A boat's hatch lid stays open by friction in its two hinges. This part joins the lid to the friction shafts. Origin: hinge axis, mid-length; x along the axis, y away from the lid, z up with the lid shut; mm.

- Lid: 3 mm plastic skirt, its face at y −10.2, leaning 3° inward toward the top, flat from z −5 to 4.2. Holes for two M3 × 20 screws at x ±7, z −0.5.
- Two steel shafts, 5 diameter, reach in from x ±22 to ±12. Each has a flat 0.7 deep, facing up, is glued into this part and turns with it.
- The fixed half leaves 44 between its lugs and a radius of 6.5 round the axis. The lugs run on to x ±36, rounded to a radius of 6 on top, with their face toward the lid at y −6.
- Friction: 0.7 N m per shaft. Travel 110°.
- Sun and spray.
- 240 a year.

Both shafts together put 1.4 N m into the lid's skirt, which is only about 9 mm high. Over half that height it is a pull of about 310 N, or 155 N per screw. The screws therefore go straight through the knuckle, where the torque comes in, and not through thin ears beside it.

The knuckle is 12 mm in diameter and 43.4 mm long, with 0.3 mm play at each end. From both ends a 5.2 mm bore with a flat keys the shafts, and glue fills the 0.1 mm gap round them. Dry, each shaft could rock by over 3° either way, and its 0.7 N m would press the flat's edge into the plastic with about 70 MPa, more than PA12 bears; the glue takes it at about 2.4 MPa of shear. Between them 23 mm stays solid for the two screws, whose heads sink into the knuckle.

A 60 × 9 × 3 mm leaf spreads the force along the skirt and follows its 3° lean. Keyed blind bores, crossing screw holes and a slanted seat would need several set-ups or slides, so the part is printed in PA12.

The model, in build123d:

```python
"""Hinge leaf."""

import math
from build123d import *

LOW = (Align.CENTER, Align.CENTER, Align.MIN)
SIDES = (1, -1)  # the part's two ends, along x
CLEAR = {3: 3.4, 4: 4.5, 5: 5.5, 6: 6.6}  # clearance holes, ISO 273
DEPTH = 260
TUNNEL_Z = 45
CABIN_Z = TUNNEL_Z + DEPTH
LID_W = 342
LID_DRAFT = 3
LID_Z = CABIN_Z + 4
HINGE_Y = 181
HINGE_Z = CABIN_Z + 9
HINGE_R = 6
KNUCKLE = 44
LEAF_L = 60
LEAF_SCREW = 7
LEAF_GRIP = 12
HINGE_PIN = 5
PIN_GRIP = 10
HINGE_FLAT = 0.7
SKIRT_SCREW_Z = 4.5  # above the lid's rim
SKIRT = Plane((0, LID_W / 2 - SKIRT_SCREW_Z * math.tan(math.radians(LID_DRAFT)), SKIRT_SCREW_Z), x_dir=(1, 0, 0), z_dir=(0, 1, math.tan(math.radians(LID_DRAFT)))).location


def keyed(d, way):
    """A round section with a flat above or below, across the hinge's axis."""
    Circle(d / 2)
    with Locations((0, way * (d - HINGE_FLAT))):
        Rectangle(d, d, mode=Mode.SUBTRACT)


LEAF_SEAT = Pos(0, -HINGE_Y, LID_Z - HINGE_Z) * SKIRT  # on the lid's skirt, from the hinge's axis
LEAF_T = 3

with BuildPart() as leaf:
    with BuildSketch(Plane(LEAF_SEAT)):
        RectangleRounded(LEAF_L, 9, 2)
    extrude(amount=LEAF_T)
    with BuildSketch(Plane.YZ):
        Circle(HINGE_R)
        Polygon((-8, -4), (0, -4), (0, 3), (-8, 3), align=None)
    extrude(amount=KNUCKLE / 2 - 0.3, both=True)
    with Locations(*[LEAF_SEAT * Pos(end * LEAF_SCREW, 0, LEAF_GRIP) for end in SIDES]):  # the screws go through the knuckle, where the friction's torque comes in
        Cylinder(CLEAR[3] / 2, 3 * LEAF_GRIP, mode=Mode.SUBTRACT)
        Cylinder(3.2, HINGE_R, align=LOW, mode=Mode.SUBTRACT)
    with BuildSketch(*[Plane.YZ.offset(end * KNUCKLE / 2) for end in SIDES]):
        keyed(HINGE_PIN + 0.2, 1)
    extrude(amount=PIN_GRIP + 0.5, both=True, mode=Mode.SUBTRACT)

result = leaf.part
```
